This piece closes one end of a gas spring's steel tube and carries the spring's mounting eye.

The tube's end face is the datum. The tube has a seat 25.5 mm across and 3.5 mm deep, ending at a small shoulder. The eye is a flat steel piece 6 mm thick. Its end face, a flat of 6 x 6 mm on the tube's axis, has to sit 2.5 mm outside the datum.

Nitrogen at up to 46 bar stands behind the piece for the life of the spring, so both the piece and its joint must be gas-tight. Filling is done from the tube's other end. The eye also pulls or pushes with 1,200 N. We need 20,000 a year.

Gas-tight for life means a weld, so the steel must be unleaded and low in carbon. At 20,000 a year, cold heading in C10C makes the shape in a few blows with almost no waste.

The disc is 25.4 mm across and 3.5 mm thick. It drops into the 25.5 mm seat, which centres it, and ends flush for the weld. No port means no extra leak path.

Treated as a disc supported at its edge, it sees 1.24 x 4.6 x (12.7 / 3.5)² = 75 MPa from the gas. The 1,200 N pull adds about as much again, which this steel carries.

Outside stands a boss 2.5 mm high, tapering from 15 to 9 mm. The taper has no undercut, so it leaves the heading die. Its 9 mm tip just covers the eye's 6 x 6 mm flat, which is 8.5 mm across corners, for a resistance butt weld.

The part in OpenSCAD (millimetres):

```openscad
// Bottom plug.

$fn = 96;

plug_d = 25.4;
plug_t = 3.5;
boss_d = 15;
neck_d = 9;
boss_h = 2.5;

rotate_extrude()
    polygon([
        [0, -boss_h],
        [neck_d / 2, -boss_h],
        [boss_d / 2, 0],
        [plug_d / 2, 0],
        [plug_d / 2, plug_t],
        [0, plug_t],
    ]);
```
